Feet and fingers must be kept from a mower's spinning blades at the sides and behind, while standing grass enters from ahead.

Datum: disc axis, blade plane; Z up, −Y ahead. The guard rides with the motor.
- Blades sweep a radius of 90.4 mm. Their screw heads reach Z = −3. At the lowest setting the lawn is at −25.
- Motor carrier: four bosses, 6.5 mm across, at radius 21 on the axes, faces at Z 21.5, pilots for 2.9 mm screws 7 mm deep. Between them the heads of the motor's own screws hang to Z 23.6, out to radius 20.
- A rubber lip, 1.75 mm thick, lies outside radius 25.5 under the carrier's face at Z 29. Clamp it to 1.5 mm.
- The hub is already on the shaft: 31 mm across up to Z 14.5. The disc below it reaches Z 9.5.
- Free room: up to Z 31, and to radius 102 behind.

20,000 a year, in wet grass and flying grit.

The skirt decides this part. It hangs to Z = −4, so it covers the screw heads by 1 mm and still clears the lawn by 21 mm. Its inside leaves 5 mm to the blade tips, and its outside, at radius 98, 4 mm to the wall behind. It is open for 65° to each side of ahead. Behind, eleven teeth about 7 mm wide with gaps near 5 mm let clippings out but no finger in.

The flat top lies at Z 27.5 and clamps the rubber lip to 1.5 mm. Inside it the middle is dished down to the bosses and 3.5 mm thick under the screws. Screws of 9.5 mm then enter the pilots by 6 mm and stop 1 mm short. The 33 mm hole passes over the 31 mm hub.

Polypropylene is tough against grit and takes up hardly any water. The part is injection moulded, parted at its rim, with skirt and teeth drafted 2° to leave the core.

The part in CadQuery (millimetres):

```python
"""Guard."""

import math
import cadquery as cq

WALL = 2.5
BOSS_D = 6.5
CLEAR_D = 3.4
SPINDLE_HUB_D = 31
GUARD_Z, GUARD_R, GUARD_TEETH, GUARD_FOOT, GUARD_MOUTH = 25, 98, 11, -4, 65  # the skirt is open so many degrees to each side of ahead
GUARD_SEAT_Z = 21.5
GUARD_SEAT_T = 3.5
GUARD_SCREW_R = 21


def slope(degrees):
    return math.tan(math.radians(degrees))


def across(profile, x=200):
    """A side profile (y, z) drawn across the machine."""
    return cq.Workplane("YZ").polyline(profile).close().extrude(x, both=True)


def turned(profile):
    """A profile (radius, z) revolved about Z."""
    return cq.Workplane("XZ").polyline(profile).close().revolve(360, (0, 0, 0), (0, 1, 0))


def guard_section():
    """The guard's underside and top, each from the hole outward; its middle is dished under the motor's screws."""
    hole, dish, r = SPINDLE_HUB_D / 2 + 1, GUARD_SCREW_R + BOSS_D / 2 + 0.3, GUARD_R
    return ([(hole, GUARD_SEAT_Z - GUARD_SEAT_T), (dish + 2, GUARD_SEAT_Z - GUARD_SEAT_T), (dish + 3, GUARD_Z), (62, GUARD_Z), (r - 3.2, 13), (r - WALL, 4)],
            [(hole, GUARD_SEAT_Z), (dish, GUARD_SEAT_Z), (dish + 0.8, GUARD_Z + WALL), (62.5, GUARD_Z + WALL), (r - 0.7, 14.8), (r, 4)])


def ring(outer, inner, z0, z1, draft):
    """A tube that stands on z0 and thins toward z1."""
    less = abs(z1 - z0) * slope(draft)
    return turned([(inner / 2, z0), (outer / 2, z0), (outer / 2 - less, z1), (inner / 2 + less, z1)])


(under, over), r = guard_section(), GUARD_R
front, rear = -r * math.cos(math.radians(GUARD_MOUTH)), r * math.sin(math.radians(50))

# a skirt down past the blades on both sides, and a comb behind them
skirt = ring(2 * r - 0.4, 2 * (r - WALL) + 0.4, 4, GUARD_FOOT, 2).intersect(
    across([(front - 8, 4), (front, GUARD_FOOT), (rear - 0.3, GUARD_FOOT), (rear, 4)])
)
comb = (
    cq.Workplane("XY", origin=(0, 0, 4))
    .polarArray(r - WALL / 2, 55, 70, GUARD_TEETH)
    .rect(WALL - 0.4, 7)
    .extrude(GUARD_FOOT - 4, taper=2)
)
screws = cq.Workplane("XY").polarArray(GUARD_SCREW_R, 0, 360, 4).circle(CLEAR_D / 2).extrude(40)

guard = turned([*under, *reversed(over)]).union(skirt).union(comb).cut(screws)

result = guard
```
